- The moving part of a robot's wrist: it tilts between two fork cheeks 96 mm apart and carries the last reducer. A mitre pair inside turns the drive from the tilt axis to the tool axis.
- Datum: where these axes cross; x toward the tool, y left.
- Left: the tilt reducer's output disc, 54 mm, face at y 27; eight M5 on 30 mm, and a 4 mm dowel 21 mm below the axis. Its fixed case, 72 mm across, begins at y 30.
- Right: a trunnion with a 40 mm spigot, reaching in to y −34; six M4 on 49 mm.
- Front: the tool reducer, seated at x 61; spigot 70 × 3 mm, flange 93 mm, eight M4 on 82 mm.
- Mitre gears: 32 mm across, one on each axis, greased and open to inspection.
- Payload 20 kg at x 220; tilt torque up to 107 N m.
- Paint mist; 300 a year.

Two bores that cross in a compact body suit a cored sand casting. I choose A356, since weight here loads every joint behind it.

The body is 92 mm wide, which leaves about 2 mm at each cheek; its round front flange is 93 mm, and leaves 1.5 mm. From the right a 40 mm bore runs across to y 18. It centres the trunnion, holds one mitre gear and lets the M5 screws of the tilt output go in from inside. Their heads reach 38.5 mm across, so a bore smaller than that would cover them. At 107 N m each screw must hold 107 / (8 × 0.015) = 0.9 kN against slip. At a friction of 0.15 that takes 0.89 / 0.15 = 6 kN of clamp; an M5 of grade 12.9 bears twice that.

On the left, a well of 73.5 mm lets the reducer's fixed case stand inside the body with 0.75 mm all round. That keeps the wrist narrow.

A 36 mm bore along x lets the second gear enter with its reducer, about 2 mm clear. Below, a 28 × 24 mm window with a milled gasket bed gives access to the gears.

The model, in build123d:

```python
"""Tilting body."""

import functools
import math
from typing import NamedTuple
from build123d import *

WRIST_L = 110  # wrist centre to the tool face
CENTRE = (0, 0)
DRAFT = 1.2  # of all sand castings
STOCK = 3  # left on cast faces that are machined
LEAD = 0.6  # lead-in chamfer of seats and spigots
PLAY = 0.03  # a pilot is so much under its bore
BORING_HEAD, MILLED = 100, 0.12  # a wider seat is circled with an end mill, and gets so much more room for its scatter
GASKET = 1.2
GASKET_PLAY = 0.2
DOWEL_L = {4: 10, 6: 16, 8: 20}  # ISO 2338
ZERO_D, ZERO_DEPTH = 4, 6  # a pair of holes across each joint takes the two prongs of the mastering gauge at its zero
PITCH = {3: 0.5, 4: 0.7, 5: 0.8, 6: 1, 8: 1.25, 10: 1.5, 12: 1.75, 16: 2}
CLEAR = {3: 3.4, 4: 4.5, 5: 5.5, 6: 6.6, 8: 9, 10: 11, 12: 13.5, 16: 18}
POINT = 140
JIG_POINT = 118
PLANES = {"X": Plane.YZ, "Y": Plane.XZ, "Z": Plane.XY}
CUT = Mode.SUBTRACT
Z = Vector(0, 0, 1)


def spot(axis, level, u, v):
    return Vector({"X": (level, u, v), "Y": (u, level, v), "Z": (u, v, level)}[axis])


def sign(x):
    return 1 if x > 0 else -1


def polar(r, angle, centre=CENTRE):
    return centre[0] + r * math.cos(math.radians(angle)), centre[1] + r * math.sin(math.radians(angle))


def ring(pcd, count, start=0, centre=CENTRE):
    return [polar(pcd / 2, start + k * 360 / count, centre) for k in range(count)]


def corners(du, dv, centre=CENTRE):
    return [(centre[0] + a * du, centre[1] + b * dv) for a, b in ((1, 1), (-1, 1), (-1, -1), (1, -1))]


def circle(d, centre=CENTRE):
    """An outline is a list of circles (u, v, r) with a band laid round them anticlockwise; a negative r is a hollow."""
    return [(*centre, d / 2)]


def rounded(points, radius=0):
    """The outline of a polygon; a third number at a corner is its own radius."""
    if sum(p[0] * q[1] - q[0] * p[1] for p, q in zip(points, points[1:] + points[:1])) < 0:
        points = points[::-1]
    out = []
    for p, q, s in zip(points[-1:] + points[:-1], points, points[1:] + points[:1]):
        a, b = Vector(q[0] - p[0], q[1] - p[1]).normalized(), Vector(s[0] - q[0], s[1] - q[1]).normalized()
        turn = math.atan2(a.cross(b).Z, a.dot(b))
        r = q[2] if len(q) > 2 else radius
        inward = (b - a).normalized() * (r / math.cos(turn / 2))
        out.append((q[0] + inward.X, q[1] + inward.Y, r * sign(turn)))
    return out


def oblong(u0, u1, v0, v1, radius):
    return rounded([(u0, v0), (u1, v0), (u1, v1), (u0, v1)], radius)


def grown(outline, by):
    return [(u, v, r + by) for u, v, r in outline]


def arcs(outline):
    """Each circle of an outline with the directions of the band's normal where it arrives and leaves."""
    if len(outline) == 1:
        return [(*outline[0], 0, 180), (*outline[0], 180, 360)]
    normal = [math.degrees(math.atan2(q[1] - p[1], q[0] - p[0]) - math.acos((p[2] - q[2]) / math.dist(p[:2], q[:2]))) for p, q in zip(outline, outline[1:] + outline[:1])]
    return [(u, v, r, a, a + (b - a) % 360 - 360 * (r < 0)) for (u, v, r), a, b in zip(outline, normal[-1:] + normal[:-1], normal)]


def band(outline, place):
    """The outline as a wire; place(u, v) gives its points."""
    if len(outline) == 1:
        u, v, r = outline[0]
        across, up = place(u + 1, v) - place(u, v), place(u, v + 1) - place(u, v)
        return Wire([Edge.make_circle(r, Plane(place(u, v), across, across.cross(up)))])
    bends = [[place(*polar(r, t, (u, v))) for t in (a, (a + b) / 2, b)] for u, v, r, a, b in arcs(outline)]
    edges = []
    for bend, following in zip(bends, bends[1:] + bends[:1]):
        if (bend[0] - bend[2]).length > 1e-6:
            edges.append(Edge.make_three_point_arc(*bend))
        edges.append(Edge.make_line(bend[2], following[0]))
    return Wire(edges)


def sketch(axis, level, outline):
    return Face(band(outline, lambda u, v: spot(axis, level, u, v)))


def slab(axis, outline, a, b, mode=Mode.ADD):
    """A straight extrusion from level a to level b."""
    return add(Solid.extrude(sketch(axis, a, outline), spot(axis, b - a, 0, 0)), mode=mode)


def turned(axis, profile, centre=CENTRE, mode=Mode.ADD):
    """A revolve of (diameter, level) corners; a third number rounds the corner."""
    section = band(rounded([(p[0] / 2, *p[1:]) for p in profile]), lambda r, level: spot(axis, level, centre[0] + r, centre[1]))
    return add(Solid.revolve(Face(section), 360, Axis(spot(axis, 0, *centre), spot(axis, 1, 0, 0))), mode=mode)


def swept(axis, outline, profile, mode=Mode.ADD):
    """A body with a shaped wall: profile lists (inset from the outline, level, corner radius) from one flat end to the other."""
    if len(outline) == 1:
        u, v, r = outline[0]
        return turned(axis, [(0, profile[0][1]), *[(2 * (r - p[0]), *p[1:]) for p in profile], (0, profile[-1][1])], (u, v), mode)
    far = 4000
    section = rounded([(-far, profile[0][1]), *[(-p[0], *p[1:]) for p in profile], (-far, profile[-1][1])])
    ends = [[e for e in band(section, lambda out, level: spot(axis, level, *polar(r + out, t, (u, v)))).edges() if (e @ 0.5 - spot(axis, 0, u, v)).cross(spot(axis, 1, 0, 0)).length < far / 4]
            for u, v, r, a, b in arcs(outline) for t in (a, b)]
    bends, faces, normal = arcs(outline), [], PLANES[axis].z_dir
    for k, (u, v, r, a, b) in enumerate(bends):
        nu, nv, nr = bends[(k + 1) % len(bends)][:3]
        run = spot(axis, 0, *polar(nr, b, (nu, nv))) - spot(axis, 0, *polar(r, b, (u, v)))
        faces += [Face.revolve(e, abs(b - a), Axis(spot(axis, 0, u, v), normal * sign(b - a))) for e in ends[2 * k]]
        faces += [Face.extrude(e, run) for e in ends[2 * k + 1]]
    rim = [polar(r, t, (u, v)) for u, v, r, a, b in arcs(section) for t in (a, b)]
    for level in (profile[0][1], profile[-1][1]):
        faces.append(sketch(axis, level, grown(outline, max(out for out, h in rim if abs(h - level) < 1e-6))))
    return add(Solid(Shell(faces)).fix(), mode=mode)


def taper(length):
    return abs(length) * math.tan(math.radians(DRAFT))


def drafted(axis, outline, a, b, edge=0, back=None, back_edge=0, mode=Mode.ADD):
    """A cast extrusion: full size at level a, with draft toward b (and toward back, on the other side of a), and a rounded edge."""
    behind = [] if back is None else [(taper(back - a), back, back_edge)]
    return swept(axis, outline, [*behind, (0, a), (taper(b - a), b, edge)], mode)


class Pocket(NamedTuple):
    """A machined face or seat: all inside the outline is cut away from top to floor. With lead, its mouth at top is chamfered; an island stays."""
    axis: str
    outline: list
    top: float
    floor: float
    lead: float = 0
    island: list = None

    def solids(self):
        way = sign(self.top - self.floor)
        with BuildPart(mode=Mode.PRIVATE) as room:
            if self.lead:
                swept(self.axis, self.outline, [(0, self.floor), (0, self.top - way * self.lead), (-self.lead - 0.1, self.top + way * 0.1)])
            else:
                slab(self.axis, self.outline, self.floor, self.top)
            if self.island:
                slab(self.axis, self.island, self.floor, self.top + way, CUT)
        return room.solids()


class Holes(NamedTuple):
    """Holes from the level mouth to the level end. fit: "drill", "ream" or "tap" (d is the thread); head: a counterbore (diameter, its top), whose floor is the mouth; sink: a countersink's diameter."""
    axis: str
    spots: list
    mouth: float
    end: float
    d: float
    fit: str = "drill"
    blind: bool = False
    head: tuple = None
    sink: float = 0
    pitch: float = 0
    point: float = POINT

    def core(self):
        size = self.d - {"tap": self.pitch or PITCH.get(self.d), "ream": 0.2, "drill": 0}[self.fit]
        return size if self.fit == "drill" else round(size, 1) if size < 13 else size // 0.25 * 0.25

    def run_out(self):
        """How far the drill goes on at its full diameter; in a jig the reamer follows it all the way."""
        return {"tap": 2 * (self.pitch or PITCH.get(self.d, 1)), "ream": 0.6 * (self.point != JIG_POINT), "drill": 0}[self.fit] if self.blind else 0

    def solids(self):
        way = sign(self.end - self.mouth)
        top = [(0, self.head[1]), (self.head[0], self.head[1]), (self.head[0], self.mouth), (self.d, self.mouth)] if self.head else [(0, self.mouth), (self.d, self.mouth)]
        if self.sink:
            top[-1:] = [(self.sink, self.mouth), (self.d, self.mouth + way * (self.sink - self.d) / 2)]
        foot, tip = self.end + way * self.run_out(), way * self.core() / 2 / math.tan(math.radians(self.point / 2))
        step = [(self.core(), self.end), (self.core(), foot)] if self.run_out() else []
        with BuildPart(mode=Mode.PRIVATE) as hole:
            turned(self.axis, [*top, (self.d, self.end), *step, (0, foot + tip * self.blind)])
        return [hole.solid().moved(Location(spot(self.axis, 0, *s))) for s in self.spots]

    def places(self, level=None):
        """Where screws stand that go in at the mouth, or at another level."""
        out = spot(self.axis, sign(self.mouth - self.end), 0, 0)
        return [Location(Plane(spot(self.axis, self.mouth if level is None else level, *s), z_dir=out)) for s in self.spots]

    def threads(self, male=False):
        return [{"male": male, "d": self.d, "pitch": self.pitch or PITCH[self.d], "from": spot(self.axis, self.mouth, *s), "to": spot(self.axis, self.end, *s)} for s in self.spots]


def tapped(axis, spots, size, mouth, end, blind=True, **more):
    return Holes(axis, spots, mouth, end, size, "tap", blind, **more)


def dowelled(axis, spots, d, mouth, way, under=0):
    """Blind holes for half of a dowel pin; with under, it is pressed in."""
    return Holes(axis, spots, mouth, mouth + way * (DOWEL_L[d] / 2 + 0.5), d - under, "ream", True)


def zero_hole(axis, at, mouth):
    """It goes in toward the joint's axis, which lies at level 0."""
    return Holes(axis, [at], mouth, mouth - sign(mouth) * ZERO_DEPTH, ZERO_D, "ream", True, point=JIG_POINT)


def bore(axis, d, top, floor, centre=CENTRE, lead=LEAD):
    return Pocket(axis, circle(d + MILLED * (lead > 0 and d > BORING_HEAD), centre), top, floor, lead)


def machine(*features, at=Pos()):
    for feature in features:
        add([at * solid for solid in feature.solids()], mode=CUT)


SW_OUT_D = 54
SW_BODY = 72
SW_OD = 93
SW_BACK = 39
SW_PILOT = 70
SW_END = 42
SW_PCD = 82
J5_OUT = (ring(30, 8, 22.5), 5)
SW_PIN = (0, -21)


class Plate(NamedTuple):
    """A flat piece as it is cut: an outline with windows, lugs that stand into the windows, and round holes (u, v, d)."""
    axis: str
    a: float
    b: float
    outline: list
    holes: list
    windows: tuple = ()
    lugs: tuple = ()

    def part(self):
        with BuildPart() as plate:
            slab(self.axis, self.outline, self.a, self.b)
            for window in self.windows:
                slab(self.axis, window, self.a, self.b, CUT)
            if self.lugs:
                for lug in self.lugs:
                    slab(self.axis, lug, self.a, self.b)
                slab(self.axis, self.outline, self.a, self.b, Mode.INTERSECT)
            for u, v, d in self.holes:
                slab(self.axis, circle(d, (u, v)), self.a, self.b, CUT)
        return plate.part


def gasket(axis, face, way, outline, window, holes=(), lugs=()):
    """It lies in a bed that is sunk into face along way, so that the screws draw metal onto metal."""
    return Plate(axis, face, face + way * GASKET, outline, holes, [window], lugs)


def frame_gasket(axis, face, way, window, edge=1, width=5):
    """Round an opening, inside the screws of its plate."""
    return gasket(axis, face, way, grown(window, edge + width), grown(window, edge))


def bed(fitted):
    return Pocket(fitted.axis, grown(fitted.outline, GASKET_PLAY), fitted.a, fitted.b)


J5_FACE = 27
TILT_D, TILT_Y, TILT_BORE, TILT_FLOOR, FLANGE_T = 84, 46, 40, 18, 10
J6_FACE = WRIST_L - FLANGE_T
TILT_X = J6_FACE - SW_BACK
LID, LID_WINDOW, LID_Z = oblong(-12, 40, -22, 22, 5), oblong(0, 28, -12, 12, 6), -44
LID_SPOTS = corners(20.5, 16.5, (14, 0))
TILT_FAR = Pocket("Y", oblong(-45, 48, -46, 46, 0), TILT_Y + STOCK, TILT_Y)
TILT_NEAR = TILT_FAR._replace(top=-TILT_Y - STOCK, floor=-TILT_Y)
TILT_WELL = bore("Y", SW_BODY + 1.5, TILT_Y, J5_FACE + 1.5, lead=0)
TILT_SEAT = bore("Y", SW_OUT_D + PLAY, TILT_WELL.floor, J5_FACE, lead=0.4)
TILT_CROSS = bore("Y", TILT_BORE, -TILT_Y, TILT_FLOOR)
TILT_BOLTS = Holes("Y", J5_OUT[0], TILT_FLOOR + 5, J5_FACE, CLEAR[5], head=(9.5, TILT_FLOOR))
TILT_TAPS = tapped("Y", ring(49, 6, 30), 4, -TILT_Y, 12 - TILT_Y)
TILT_FRONT = Pocket("X", circle(SW_OD + 6), TILT_X + 2 * STOCK, TILT_X)
TILT_PILOT = bore("X", SW_PILOT, TILT_X, J6_FACE - SW_END - 0.5)
TILT_WAY = bore("X", 36, TILT_PILOT.floor, 4, lead=0)
TILT_FRONT_TAPS = tapped("X", ring(SW_PCD, 8, 22.5), 4, TILT_X, TILT_X - 9)
TILT_LID_FACE = Pocket("Z", grown(LID, 2), LID_Z - 2 * STOCK, LID_Z)
TILT_WINDOW = Pocket("Z", LID_WINDOW, LID_Z, -8)
TILT_LID_TAPS = tapped("Z", LID_SPOTS, 3, LID_Z, LID_Z + 8)
LID_GASKET = frame_gasket("Z", LID_Z, 1, LID_WINDOW)
TILT_DOWEL = dowelled("Y", [SW_PIN], 4, J5_FACE, -1)
TILT_ZERO = zero_hole("Z", (0, 8 - TILT_Y), TILT_D / 2 + 0.5)


@functools.cache
def tilting_outside():
    with BuildPart() as body:
        drafted("Y", [(0, 0, TILT_D / 2 + 1), (34, -26, 12), (34, 26, 12)], 0, TILT_Y + STOCK, 2, back=-TILT_Y - STOCK, back_edge=2)
        turned("X", [(0, 20), (SW_OD - 22, 20), (SW_OD - 12, 44, 10), (SW_OD, TILT_X - 12, 3), (SW_OD, TILT_X + 2 * STOCK), (0, TILT_X + 2 * STOCK)])
        slab("Z", rounded([(TILT_X + STOCK, -60), (TILT_X + STOCK + taper(60), 0), (TILT_X + STOCK, 60), (80, 60), (80, -60)]), -60, 60, CUT)
        drafted("Y", oblong(-13, 41, LID_Z - STOCK, -20, 3), 0, 24, 2, back=-24, back_edge=2)
        drafted("Y", circle(SW_BODY - 4), TILT_Y + STOCK, J5_FACE + 4, 3, mode=CUT)
    return body.part


def tilting_body_room():
    """The two cored bores, which cross."""
    with BuildPart() as room:
        drafted("Y", circle(TILT_BORE - 2 * STOCK), TILT_FLOOR - STOCK, -TILT_Y - 35)
        turned("X", [(0, 0), (30, 0), (30, TILT_X + 35), (0, TILT_X + 38)])
    return room.part


def level(frame, z, flip=False):
    return frame * Pos(0, 0, z) * Rot(180 * flip, 0, 0)


def way(frame, direction=Z):
    return (frame * Pos(direction)).position - frame.position


with BuildPart() as body:
    add(tilting_outside())
    add(tilting_body_room(), mode=CUT)
    machine(TILT_FAR, TILT_WELL, TILT_SEAT, TILT_NEAR, TILT_CROSS, TILT_BOLTS, TILT_TAPS, TILT_DOWEL, TILT_ZERO)
    machine(TILT_FRONT, TILT_PILOT, TILT_WAY, TILT_FRONT_TAPS, TILT_LID_FACE, TILT_WINDOW, bed(LID_GASKET), TILT_LID_TAPS)

result = body.part
```
